Please design the rod that clamps a motor's stator core between its two end housings. Four work together on a 248 mm circle.

Take the rear face of the front housing as zero. There each rod screws into an M10 thread in cast aluminium, 23 mm deep. It then runs through 10.5 mm holes to a nut seat at 395 mm. On the seat go a 2 mm washer and an 8.4 mm M10 nut, in a well 13 mm deep that a cover closes.

The clamped faces must hold 500 N m of motor torque by friction alone, at a coefficient of 0.15 and a mean radius of 110 mm. The core is a pile of 440 thin sheets and settles a little in service. Air around the rods may be damp. We build 400 motors a year, so 1,600 rods.

Friction needs 500 / (4 x 0.15 x 0.11) = 7.6 kN in each rod. Tightening the nut to 35 N m gives about 17.5 kN, which leaves a margin for settling.

The rod is cut from drawn 23MnB4 wire, tempered to class 8.8 and zinc plated against damp. Its shank is 9 mm, close to the pitch diameter of M10, so both threads can be rolled straight onto the wire without turning. At 17.5 kN the thread's 58 mm² sees 302 MPa, against a yield of 640. The rod stretches about 0.5 mm over the clamped length, so a few hundredths of settling cost little force.

The length is 427 mm: 20 in the aluminium, twice the thread diameter, then 395 to the seat and 12 for washer, nut and a short end. That stays below the cover. Each thread is 30 mm long, so the rear one starts 18 mm before the seat and the nut cannot run out of thread.

The model, in build123d:

```python
"""Tie rod.

It stands along z with its front end at z = 0; the rear face of the front housing, the brief's zero, is at z = 20.
The names that end in _x are places measured from the motor's front flange face, 140 mm ahead of the brief's zero.
"""

from build123d import *

front_l = 140
stack_l = 220
plate_t = 11
rod_d = 10
rod_shank = 9
rod_grip, rod_thread, rod_proud = 20, 30, 2
stack_x = front_l + plate_t
rear_x = stack_x + stack_l + plate_t
rear_l = 166
nut_well_depth = 13
hood_x = rear_x + rear_l


def half_section(points):
    """An outline of (radius, z), to be revolved about z."""
    with BuildSketch(Plane.XZ) as s:
        with BuildLine():
            Polyline(*points, close=True)
        make_face()
    return s.sketch


rod_x = front_l - rod_grip
rod_l = round(hood_x - nut_well_depth + 10.4 + rod_proud - rod_x)

big, small = rod_d / 2, rod_shank / 2
with BuildPart() as p:
    revolve(half_section([(0, 0), (big, 0), (big, rod_thread), (small, rod_thread), (small, rod_l - rod_thread), (big, rod_l - rod_thread), (big, rod_l), (0, rod_l)]), Axis.Z)

result = p.part
```
